Between a lead screw and the plunger of a syringe dispenser sits this link. Heights are from the plunger's top face.

- Plunger: M4 thread, 8 mm deep.
- Screw: 6.35 mm, ending in a shoulder and an M4 stud 6.5 mm long, pointing down.
- With the plunger fully back, a fixed guide bush of 6.55 mm bore spans 2.7 to 17 mm, and the drive nut starts at 33.3 mm. The link must stay out of the nut, and the screw's thread must stay above the bush.
- Force: 400 N pushing, 130 N pulling, no rotation.
- Plunger and screw must be tightened from outside with a spanner.
- Adhesive and solvent get on it and are wiped off.
- 300 a year.

The bush and the nut bound the length between 17 and 33.3 mm. I take 32 mm: the nut still has its full thread at the top of the stroke, and no thread lies in the bush.

Ground 6 mm bar in 303 stainless runs through the 6.55 mm bush as bought, resists solvent and machines freely.

The lower end has an M4 stud, 6.5 mm long, with a 3 mm relief so that the shoulder seats flat on the plunger. Pushing goes through that shoulder; the 130 N pull adds 130 / 7.1 = 18 MPa to the tightening load in the relief.

The upper end is tapped M4, 8 mm deep. Its first millimetre is opened to 4.2 mm to clear the run-out of the screw's stud. With its chamfer, the wall left at the mouth has 13 mm², so 400 N gives 31 MPa.

Two flats, 5 mm across and 6.5 mm long, are centred 15 mm up. They come clear of the bush when the plunger is run out, and take the spanner.

The part in CadQuery (millimetres):

```python
"""Push rod. Its shoulder on the plunger is z = 0."""

import cadquery as cq

LEAD_IN = 0.4  # chamfer of bores, seats and shaft ends
PITCH = {2.5: 0.45, 3: 0.5, 4: 0.7}  # ISO 261 coarse threads
CLEAR = {2.5: 2.7, 3: 3.4, 4: 4.2}  # their clearance holes
DRILL_PAST = 1.2  # a tap drill goes this much deeper than its thread
STUD_L = 6.5
ROD_D = 6
ROD_L, ROD_THREAD, ROD_MOUTH = 32, 8, 1  # the mouth clears the run-out of the screw's stud
ROD_FLATS, ROD_FLATS_Z, ROD_FLATS_L = 5, 15, 6.5  # spanner flats
RELIEF_D, RELIEF_W = 3, 1.5  # thread relief of the rod's stud


def tapped_hole(body, d, depth):
    """A blind thread with its chamfer and the tap drill's run-on, in the top face of the body."""
    return (
        body.faces(">Z").workplane().cskHole(d, d + 0.4, 90, depth=depth)
        .faces(">Z").workplane().hole(d - PITCH[d], depth + DRILL_PAST)
    )


rod = (
    cq.Workplane("XY").circle(ROD_D / 2).extrude(ROD_L)
    .faces("<Z").workplane().circle(RELIEF_D / 2).extrude(RELIEF_W)
    .faces("<Z").workplane().circle(4 / 2).extrude(STUD_L - RELIEF_W)
    .faces("<Z").edges().chamfer(LEAD_IN)
)
rod = tapped_hole(rod, 4, ROD_THREAD)
rod = rod.faces(">Z").workplane().hole(CLEAR[4], ROD_MOUTH)

flats = (
    cq.Workplane("XY", origin=(0, 0, ROD_FLATS_Z))
    .rarray(1, ROD_FLATS + ROD_D, 1, 2)
    .box(ROD_D, ROD_D, ROD_FLATS_L)
)

result = rod.cut(flats)
```
